- Lies between a brake's bracket and the aluminium frame of a measuring machine. It keeps the brake's warmth away from the frame, which must not change shape.
- Heat: the coil gives off 3 W while the axis is in use.
- Bracket foot: 87 x 50 mm, flat.
- Two M6 screws pass through, 50 mm apart, 32 mm from one long edge of the foot, and clamp the stack.
- Torque: the brake pulls at one screw with 160 N and presses on the plate at the other. The brake must not shift over the years.
- Up to 5 mm of height is free.
- 60 a year.

Heat and clamping pull in opposite directions here: foams and soft plastics insulate well, but creep under a screw. Phenolic laminate insulates and stays hard.

A 3 mm sheet over the full foot has a resistance of about 0.003 / (0.3 × 0.0043) = 2.3 K/W. If all 3 W tried to pass through it, the bracket would stand 7 K above the frame. But the two steel screws, 13 mm from head to frame, add about 2 × 50 × 0.00002 / 0.013 = 0.15 W/K to the sheet's 0.43 W/K, which I accept for a firm joint. Brake and bracket lose only about 0.03 × 7 = 0.2 W/K to the air. So the bracket settles about 4 K above the frame, and some 2.2 W of the 3 W still gets through; a 5 mm sheet would only bring that down to 2 W. The plate lessens the warmth but doesn't keep it away, so the machine must warm up with the brake released before it is calibrated or measures.

The plate matches the foot at 87 x 50 mm, so the clamping pressure is spread and the bracket can't rock. Its corners are rounded by 2 mm, and two 6.6 mm holes clear the screws. It is routed from sheet, as a laser would char the laminate and give off harmful fumes, and needs no finish.

The model, in FreeCAD:

```python
"""Brake insulator. Lessens the coil's warmth that reaches the frame.

The origin is on the axis of the brake's shaft, which runs along z; the frame's face is at y = -66, and the screws lie 32 from the edge at z = -134.
"""

import FreeCAD as App
import Part
from FreeCAD import Vector

Y = Vector(0, 1, 0)
BOTH = (-1, 1)
CLEARANCE = {3: 3.4, 4: 4.5, 5: 5.5, 6: 6.6, 8: 9, 10: 11}
DRIVE_STAND = 66
BRAKE_D = 87
BRAKE_Z = (-134, -93)
BRAKE_ANGLE = (100, 50, 10)
INSULATOR_T = 3

plate = Part.makeBox(BRAKE_D, INSULATOR_T, BRAKE_ANGLE[1],
                     Vector(-BRAKE_D / 2, -DRIVE_STAND, BRAKE_Z[0] - BRAKE_ANGLE[1]))
corners = [e for e in plate.Edges if e.BoundBox.YLength > INSULATOR_T / 2]
plate = plate.makeFillet(2, corners)

holes = [Part.makeCylinder(CLEARANCE[6] / 2, INSULATOR_T + 2,
                           Vector(way * 25, -DRIVE_STAND - 1, BRAKE_Z[0] - 32), Y)
         for way in BOTH]
plate = plate.cut(holes)

result = plate
Part.show(result)
```
